- Closes the underside of a sheet-metal cover round the elbow of a lifting arm, to keep hands out.
- Datum: a horizontal pivot axis behind the cover; x runs forward from it, z up.
- The cover is bright stainless sheet, 1.5 mm thick and 153 mm wide outside, from x = 85 to x = 240. Its two front corners are cut off by 35 x 35 mm.
- Its lower edge slopes at 30°, from z = 67 at the front down to about z = -22 at x = 85. The part joins that edge and lies flush with the cover's outside.
- Behind the cover, the underside should stay closed, level, to within 50 mm of the pivot axis. Two link bars swing there, 176 mm apart inside.
- No load but a knock. Indoors, in full view.
- 150 a year.

The part continues a visible stainless cover, so it is the same 1.5 mm 304 sheet, laser cut and folded once, and needs no paint. It is welded to the cover's lower edge.

The main face follows the 30° slope. A run of 155 mm becomes 155 / cos 30° = 179 mm along the sheet. The front corners are stretched the same way: 35 mm becomes 40.4 mm along the slope, so the outline meets the cover's cut corners. Its width is 153 mm, flush with the outside.

At the low end a single 30° bend with a 2 mm inner radius brings the sheet back to level. The lip runs to about 40 mm from the pivot axis. It is 124 mm wide, which leaves 26 mm to the link bar on each side. One bend and no holes keep it to two quick operations.

CAD program (build123d, mm):

```python
"""Cover floor, drawn with its sloping face laid flat: x runs up the slope from the bend, and z = 0 is the underside.

In place it is tilted by 30 degrees, front up, and this origin lies about 86 ahead of the pivot axis and 24 below it.
"""

import math
from build123d import *

CHEEK_IN = 65
CHEEK_T = 10
CHEEK_OUT = CHEEK_IN + CHEEK_T
COVER_T = 1.5
COVER_R = 2
COVER_X = (85, 240)
COVER_CHAMFER = 35
COVER_SLOPE = 30
COVER_LIP = 44
MAX = (Align.CENTER, Align.CENTER, Align.MAX)


def polar(r, angle):
    return r * math.cos(math.radians(angle)), r * math.sin(math.radians(angle))


def outline(*points, plane=Plane.XY):
    """A polygon; a third number rounds that corner."""
    area = sum(a[0] * b[1] - a[1] * b[0] for a, b in zip(points, points[1:] + points[:1]))
    with BuildSketch() as sketch:
        Polygon(*[p[:2] for p in (points if area > 0 else points[::-1])], align=None)
        for x, y, r in (p for p in points if len(p) > 2):
            fillet(sketch.vertices().sort_by_distance((x, y, 0))[0], r)
    return plane * sketch.sketch


def bend_section(centre, r, t, start, end):
    """The section of a bend in sheet: inner radius r, between two angles."""
    on = lambda radius, angle: Vector(centre) + Vector(polar(radius, angle))
    with BuildSketch() as sketch:
        with BuildLine():
            ThreePointArc(on(r + t, start), on(r + t, (start + end) / 2), on(r + t, end))
            Line(on(r + t, end), on(r, end))
            ThreePointArc(on(r, end), on(r, (start + end) / 2), on(r, start))
            Line(on(r, start), on(r + t, start))
        make_face()
    return sketch.sketch


FLOOR_L = (COVER_X[1] - COVER_X[0]) / math.cos(math.radians(COVER_SLOPE))
FLOOR_LIP_W = 124


def floor_outline():
    side, run = CHEEK_OUT + COVER_T, COVER_CHAMFER / math.cos(math.radians(COVER_SLOPE))
    edge = [(0, side), (FLOOR_L - run, side), (FLOOR_L, side - COVER_CHAMFER)]
    return [*((x, -y) for x, y in edge), *reversed(edge)]


with BuildPart() as part:
    extrude(outline(*floor_outline()), COVER_T)
    extrude(Plane.XZ * bend_section((0, COVER_R + COVER_T), COVER_R, COVER_T, -90 - COVER_SLOPE, -90), FLOOR_LIP_W / 2, both=True)
    with Locations(Pos(0, 0, COVER_R + COVER_T) * Rot(0, COVER_SLOPE, 0) * Pos(-COVER_LIP / 2, 0, -COVER_R)):
        Box(COVER_LIP, FLOOR_LIP_W, COVER_T, align=MAX)

result = part.part
```
